Between the copper and the iron of a servo motor's stator, each of twelve slots needs insulation that leaves the wire 2.5 mm of creepage to the core at both ends. The core is 36 mm long; measured from the motor's axis, a slot is 9.0 mm wide at 37.1 mm, widens to 15.8 mm at 51.7 mm and closes in a shallow point at 53.8 mm, and its 3 mm wide mouth toward the bore must stay open for the winding needle. An 8 mm wide strip closes the mouth from inside after winding, the winding gets hot and is varnished, and 120,000 pieces are needed a year.

One piece that lines all the slot's walls has no seam beside the copper. It is 41 mm long, the core's 36 mm plus 2.5 mm at each end, which gives the creepage.

The material is PET film, laminated with aramid paper for the heat. At 0.25 mm it takes little room from the wire and folds cleanly. A steel-rule die cuts flat blanks, which are folded hot over a form of the slot, so they keep their shape when pushed in.

The folds have 0.5 mm outside radii and follow the widening sides and the pointed bottom. At the narrow end two flaps lie on the backs of the tooth tips and stop at the mouth, leaving 3 mm free for the needle. Each flap is 3 mm wide, so the 8 mm closing strip laps both by 2.5 mm.

The model, in build123d:

```python
"""Slot liner. In the slot along +x. Origin: on the motor's axis, in the middle of the stack."""

import math
from build123d import *

SHEET_T = 0.5
SHEETS = 72
STACK_L = SHEET_T * SHEETS
TEETH, SHOE_U, YOKE_U, NECK_W, ROOT_W, SLOT_MOUTH = 12, 37, 52, 10.5, 11.5, 3  # u runs outward along a tooth
LINER_T = 0.25
LINER_OUT = 2.5
LINER_R = 0.5
LINER_L = STACK_L + 2 * LINER_OUT


def turned(point, angle):
    x, y, a = point[0], point[1], math.radians(angle)
    return (x * math.cos(a) - y * math.sin(a), x * math.sin(a) + y * math.cos(a), *point[2:])


def outline(points, plane=Plane.XY):
    """A face through corners (x, y) or (x, y, radius)."""
    with BuildSketch(plane) as face:
        Polygon(*[p[:2] for p in points], align=None)
        for x, y, *radius in points:
            if radius:
                fillet(face.vertices().sort_by_distance((x, y, 0))[0], radius[0])
    return face.sketch


HALF_PITCH = 180 / TEETH
SHOE_S = turned((SHOE_U, NECK_W / 2), -HALF_PITCH)[0]  # the backs of two shoes lie in one plane, so far out along their slot


def slot_walls():
    """The corners of a slot along +x, from one shoe round to the other."""
    side = [turned(p, -HALF_PITCH) for p in ((SHOE_U, NECK_W / 2), (YOKE_U, ROOT_W / 2))]
    return [*side, (YOKE_U / math.cos(math.radians(HALF_PITCH)), 0), *[(s, -w) for s, w in side[::-1]]]


with BuildPart() as liner:
    with BuildSketch():
        add(outline([(*corner, LINER_R) for corner in slot_walls()]))
        offset(amount=-LINER_T, mode=Mode.SUBTRACT)
        with Locations((SHOE_S, 0)):
            Rectangle(4 * LINER_T, SLOT_MOUTH, mode=Mode.SUBTRACT)
    extrude(amount=LINER_L / 2, both=True)

result = liner.part
```
